A robot's wrist body swings between two cheeks. A reducer on one side fixes its position; on the other, a sealed 6808 ball bearing (40 x 52 x 7 mm) only steadies it and must be free to shift along the axis. Design the cap that holds this bearing, 400 a year.

Zero is the cheek's seat, and plus is outward. The seat is a spot face 110 mm across with a 94 mm bore and six M4 threads on a 102 mm circle. The bearing lies from −4 to +3 mm on a 40 mm journal that runs on outward. Inside, a turning flange of 91 mm ends at −7. Outside, a belt pulley starts at +10.

Radial load is about 0.8 kN at worst. The bay is closed and dry.

The bearing must be central but not held endways, and that decides the bore. It is 52.02 mm, a sliding fit for the outer ring, and its lip stands at +4, so the ring has 1 mm to move before it touches. The lip's 48 mm opening clears the journal by 4 mm all round.

I turn the cap from 6061. The bearing seat and the 93.96 mm spigot are cut in one chucking, because any offset between them would push the wrist out of line with its reducer. At 0.8 kN over 52 x 7 mm the seat carries about 2 MPa, so aluminium is enough.

The spigot starts at −5, 2 mm clear of the turning flange. The cap's flange is 109.5 mm across and 4 mm thick. Outside it the cap narrows to 93 mm, which makes room for the M4 heads, and it ends at +8, 2 mm short of the pulley.

CAD program (build123d, mm):

```python
"""Support cap. z runs outward from the wrist's centre: the cheek's seat, the brief's zero, is at z = 58."""

import math
from collections import namedtuple
from build123d import *

Holes = namedtuple("Holes", "way level points d depth kind sink pitch", defaults=("drill", None, None))
Round = namedtuple("Round", "start outside inside edge nose tail", defaults=((), 0.5, None, None))


def polar(radius, angle, about=(0, 0)):
    return about[0] + radius * math.cos(math.radians(angle)), about[1] + radius * math.sin(math.radians(angle))


def circle_of(count, pcd, about=(0, 0), start=0):
    return [polar(pcd / 2, start + 360 * k / count, about) for k in range(count)]


PITCH = {3: 0.5, 4: 0.7, 5: 0.8, 6: 1, 8: 1.25, 10: 1.5, 12: 1.75}
PLAY = 0.04
SLIP = 0.02
LEAD_IN, SEAL_LEAD_IN = 0.5, (2.2, 20)  # for a 3 mm O-ring: length, degrees
SUPPORT_SEAT = 58
SUPPORT_BORE = 94
BEARING_6808 = (40, 52, 7)
CLIP_GROOVE = (25.2, 1.3)
SUPPORT_CAP = Round(53, [(SUPPORT_BORE - PLAY, SUPPORT_SEAT), (109.5, 62), (93, 66)], [(BEARING_6808[1] + SLIP, 62), (48, 66)])  # the outer ring slides, with 1 to spare: only the reducer locates the wrist endways
SUPPORT_CAP_HOLES = dict(screws=Holes("+Z", 62, circle_of(6, 102, start=30), 4.5, 4))
WAYS = {"+X": (1, 0, 0), "-X": (-1, 0, 0), "+Y": (0, 1, 0), "-Y": (0, -1, 0), "+Z": (0, 0, 1), "-Z": (0, 0, -1)}
CUT = Mode.SUBTRACT
PORT_THREAD = 8


def spot(way, level, point=(0, 0)):
    """A place on a face, with its z looking out of the face."""
    where = list(point[:2])
    where.insert("XYZ".index(way[1]), level)
    return Plane(where, x_dir=(0, 1, 0) if way[1] == "X" else (1, 0, 0), z_dir=WAYS[way]).location


def rod(axis, point, d, start, end, draft=0):
    """A cylinder along an axis, or a cone that narrows from start to end by its draft."""
    plane, length = Plane(spot(("+" if end > start else "-") + axis, start, point)), abs(end - start)
    if draft:
        return Solid.make_cone(d / 2, d / 2 - length * math.tan(math.radians(draft)), length, plane)
    return Solid.make_cylinder(d / 2, length, plane)


def spun(profile, place=Location()):
    """A solid of revolution through (diameter, z) points."""
    return place * Solid.revolve(Face(Wire.make_polygon([(d / 2, 0, z) for d, z in profile])), 360, Axis.Z)


def contour(shape, inside=False):
    """The (diameter, z) points of one side of a turned shape, with its edges broken."""
    steps, way = (shape.inside, -1) if inside else (shape.outside, 1)
    points, z, top = [], shape.start, shape.outside[-1][1]
    for k, (d, end) in enumerate(steps):
        first = k == 0 or way * (d - steps[k - 1][0]) > 0
        last = end == top or k + 1 < len(steps) and way * (d - steps[k + 1][0]) > 0
        points += [(d - 2 * way * shape.edge, z), (d, z + shape.edge)] if first else [(d, z)]
        points += [(d, end - shape.edge), (d - 2 * way * shape.edge, end)] if last else [(d, end)]
        z = end
    if shape.nose and not inside:
        points[-2:] = [(steps[-1][0], top - shape.nose[1]), (shape.nose[0], top)]
    if shape.tail and not inside:
        points[:2] = [(shape.tail[0], shape.start), (steps[0][0], shape.start + shape.tail[1])]
    return points + ([(0, z), (0, top)] if z < top else [])


def pitch_of(holes):
    return holes.pitch or PITCH[holes.d]


def drill(*groups, frames=(Location(),)):
    """Cuts groups of holes out of the piece that is being built."""
    for h in groups:
        if h.kind == "blind tap":
            core, end = h.d - pitch_of(h), h.depth + 2 * pitch_of(h)
            profile = [(h.d, 0), (h.d, -h.depth), (core, -h.depth), (core, -end), (0, -end - 0.18 * core)]
        elif h.kind == "port":
            core = h.d - pitch_of(h)
            profile = [(h.d, 0), (h.d, -PORT_THREAD), (core, -PORT_THREAD), (core, -h.depth), (0, -h.depth - 0.18 * core)]
        elif h.kind == "blind ream":
            profile = [(h.d, 0), (h.d, -h.depth), (h.d - 0.2, -h.depth), (h.d - 0.2, -h.depth - 1), (0, -h.depth - 1 - 0.18 * h.d)]
        elif "bore" in h.kind:
            long, angle = SEAL_LEAD_IN if h.kind == "seal bore" else (LEAD_IN, 45)
            profile = [(h.d + 2 * long * math.tan(math.radians(angle)), 0), (h.d, -long), (h.d, -h.depth), (0, -h.depth)]
        else:
            profile = [(h.d, 0), (h.d, -h.depth), (0, -h.depth - 0.18 * h.d * (h.kind == "blind"))]
        mouth = [(0, h.sink[1]), h.sink, (h.sink[0], 0)] if h.sink else [(0, 0)]
        add([spun(mouth + profile, frame * spot(h.way, h.level, p)) for frame in frames for p in h.points], mode=CUT)


shape = SUPPORT_CAP
holes = SUPPORT_CAP_HOLES
groove = None

with BuildPart() as piece:
    with BuildSketch(Plane.XZ):
        Polygon(*[(d / 2, z) for d, z in contour(shape) + contour(shape, True)[::-1]], align=None)
    revolve(axis=Axis.Z)
    if groove:
        add(rod("Z", (0, 0), CLIP_GROOVE[0], groove, groove + CLIP_GROOVE[1]), mode=CUT)
    drill(*(holes or {}).values())

result = piece.part
```
